The saddle of our floor jack sits on a folded bracket, and the bracket's top needs stiffening from below. Please design the stiffener; two go in each jack, 200,000 a year.

The bracket is an upside-down channel of 4 mm S355: 44 mm between cheeks, 6 mm inside bend radius, 35 mm long. The saddle presses 19.6 kN onto the middle of its top over a circle 30 mm across. A rivet passes through a 10.2 mm hole there, and its head below is 15 mm across. One stiffener goes on each side of that head.

The arm's nose swings beneath and comes within 11.5 mm of the underside of the top. The assembly is coated after joining.

Between its cheeks the bracket's top is a short beam. With the load spread over the 30 mm circle, the bending moment is about 153 Nm, far beyond what 4 mm sheet can take.

Each rib is a flat S355 blank, 6 mm thick and 10.5 mm deep, set on edge across the channel and welded in. Two ribs and the top, less the rivet hole, work together at about 310 MPa, under the yield of 355. The depth does most of the work, so it takes nearly all the room and leaves 1 mm over the arm.

The rib spans the full 44 mm, so it hands its load to the cheeks. Its upper corners are rounded to 6 mm to sit in the bends. S355 welds readily to the bracket, and both take the same powder coat. A plain blank needs no bending or machining.

The part in CadQuery (millimetres):

```python
"""Bracket rib."""

import cadquery as cq

BRACKET_W = 52
BRACKET_T = 4
BRACKET_R = 6
RIB_H = 10.5
RIB_T = 6

half = BRACKET_W / 2 - BRACKET_T
rib = (
    cq.Workplane("XY", origin=(0, -RIB_H, 0))
    .box(2 * half, RIB_H, RIB_T, centered=(True, False, False))
    .edges("|Z and >Y")
    .fillet(BRACKET_R)
)

result = rib
```
